A bundle of signal cables, up to 37 mm across, runs along the base of a cabinet and leaves at the rear. There it must pass over a cross rail whose top is 40 mm above the deck, and under a cover edge 100 mm above the deck. Three supports, 145 mm apart, carry it at that height, and it is fastened to each with one or two cable ties that go round bundle and support together. All the cabinet's wiring weighs 5 kg, so no support carries more than 50 N. Each one has two M4 fixing points in the deck, 84 mm apart along the bundle. The air is clean and dry, and the part is out of sight. 180 a year.

The rail sets the height: the bundle's underside must be just over 40 mm up. A hat-shaped strip, 40 mm high inside and 1.5 mm thick, puts it at 41.5 mm. The top of a 37 mm bundle is then at 78.5 mm, 21 mm under the cover's edge.

The strip is 24 mm wide, narrower than the bundle, so a tie passes under it and pulls the cables down on both sides. The flat top is 60 mm long inside the legs, enough for two ties side by side, and the open space below lets a hand thread them. The feet are 20 mm long, with 4.5 mm holes 84 mm apart.

The ties press the outer cables on to the strip's long edges, and the hand that threads them reaches between the same edges. The laser leaves them sharp, so the flat strip is brushed on both faces before it is folded, which rounds its edges by 0.2 to 0.5 mm; the model shows them square. The brush bares a little steel beside the cut, which does no harm in clean, dry air.

With 50 N in the middle of the top, taken as a free span, the stress is 50 × 60 / 4 / 9 mm³ = 83 MPa, which plain sheet carries easily. Galvanised DX51D, laser cut, brushed and folded, needs no coating in a place that nobody sees.

The part in CadQuery (millimetres):

```python
"""Cable bridge."""

import cadquery as cq

SIDES = (-1, 1)

TAPPING_D = 2.9
CLEARANCE = {2.5: 2.9, TAPPING_D: 3.4, 3: 3.4, 4: 4.5, 5: 5.5, 6: 6.6, 8: 9, 10: 11, 16: 17.5}
SKIN = 1.5  # thickness of the sheet
EDGE_BREAK = (0.2, 0.5)  # the cut edges are brushed round by so much on both faces, before folding; they are drawn square
BRIDGE_HIGH = 40


def hat(inside, high, foot, t, length):
    """A hat section whose feet lie on z = 0, extruded along x; inside and high are the room under it."""
    w = inside / 2
    end = w + foot
    return (
        cq.Workplane("YZ")
        .polyline([
            (-end, 0), (-w, 0), (-w, high), (w, high), (w, 0), (end, 0),
            (end, t), (w + t, t), (w + t, high + t), (-w - t, high + t), (-w - t, t), (-end, t),
        ])
        .close()
        .extrude(length / 2, both=True)
        # inside of the bends
        .edges("|X")
        .filter(lambda e: abs(e.Center().y) < end - t and t / 2 < e.Center().z < high + t / 2)
        .fillet(t)
        # outside of the bends
        .edges("|X and (<Z or >Z)")
        .filter(lambda e: abs(e.Center().y) < end - t)
        .fillet(2 * t)
    )


bridge = (
    hat(60, BRIDGE_HIGH, 20, SKIN, 24)
    .copyWorkplane(cq.Workplane("XY", origin=(0, 0, SKIN)))
    .pushPoints([(0, s * 42) for s in SIDES])
    .hole(CLEARANCE[4])
)

result = bridge
```
